Each swinging bucket of a bench centrifuge hangs on two pins, one in each rotor arm. With two buckets, that makes 800 pins a year.

The datum is the arm's inner face, on the pin's axis.

- Arm: 7075 aluminium, 18 mm thick, with a 14 mm bore right through. Its outer side is accessible.
- Bucket hanger: anodised aluminium, 8 mm thick, from 4 to 12 mm inward of the datum. It rests on the pin with a round seat of 14.1 mm diameter. It is hooked on and off by hand, and should have little side play.
- A gripper finger passes 1 mm inward of the hanger, so nothing may stick out there.

At 3,000 rpm a bucket pulls 4.5 kN and its plate 2.0 kN, so each pin bears 3.25 kN in the hanger's middle. The bucket swings through 90 degrees in every run. Spills and 70% ethanol reach the pin.

The bucket turns on this pin under 3.25 kN, in a place that gets wet. That asks for a stainless steel that can be hardened: 420, turned, hardened to 48 HRC and ground.

A collar of 18 mm diameter seats on the arm's inner face. Outside it, a 13.98 mm spigot fills the bore but ends 0.5 mm short of the arm's outer face. A screw and washer in its M5 thread therefore pull the collar tight and don't bottom on the pin.

Inside the collar, the 14 mm journal ends level with the hanger, clear of the gripper. The collar's face leaves the hanger 0.15 mm of side play.

Both ground diameters have a rounded undercut at the collar, 1 mm wide and 0.5 mm deep, where the wheel runs out. The outer one is the weakest section, 13 mm across and up to 9 mm from the load: 3,250 x 9 / (π x 13³ / 32) = 136 MPa, low for hardened steel.

CAD program (build123d, mm):

```python
"""Pivot pin."""

from build123d import *

UP = (0, 0, 1)
DOWN = (0, 0, -1)
CUT = Mode.SUBTRACT
HANGER_X = 74
HANGER_T = 8
JOURNAL = 14
COLLAR = 18
END_FLOAT = 0.15
UNDERCUT = 0.5
ARM_X = 86
ARM_T = 18


def outline(points):
    """A face through (u, v) or (u, v, corner radius)."""
    face = Face(Wire.make_polygon([p[:2] for p in points]))
    for p in points:
        if len(p) > 2:
            face = face.fillet_2d(p[2], [min(face.vertices(), key=lambda v: (Vector(v) - Vector(p[:2])).length)])
    return face


def rods(points, way, d, length, mode=Mode.ADD):
    with Locations(*[Plane(p, z_dir=way) for p in points]):
        Cylinder(d / 2, length, align=(Align.CENTER, Align.CENTER, Align.MIN), mode=mode)


def holes(points, way, d, depth):
    rods(points, way, d, depth, CUT)


def turned(profile, y=0):
    """A profile in (radius, z), revolved."""
    revolve(Pos(0, y) * (Plane.XZ * outline(profile)), Axis((0, y, 0), UP))


def pin_end(r, tip, shoulder, bevel):
    """From the tip's chamfer, through the round undercut, to the collar's bevel."""
    way, root = (1 if tip > shoulder else -1), 0.9 * UNDERCUT
    edge = shoulder + 2 * UNDERCUT * way
    return [(r - 0.5, tip), (r, tip - 0.5 * way), (r, edge), (r - UNDERCUT, edge, root), (r - UNDERCUT, shoulder, root), (COLLAR / 2 - bevel, shoulder), (COLLAR / 2, shoulder - bevel * way)]


PIN_TIP, PIN_COLLAR, PIN_END, PIN_THREAD = HANGER_X - ARM_X, HANGER_X + HANGER_T + END_FLOAT - ARM_X, ARM_T - 0.5, 12
PIN_JOURNAL, PIN_SPIGOT = pin_end(JOURNAL / 2, PIN_TIP, PIN_COLLAR, 1), pin_end(JOURNAL / 2 - 0.01, PIN_END, 0, 0.3)

with BuildPart() as p:
    turned([(0, PIN_TIP), *PIN_JOURNAL, *PIN_SPIGOT[::-1], (0, PIN_END)])
    holes([(0, 0, PIN_END)], DOWN, 5, PIN_THREAD)

result = p.part
```
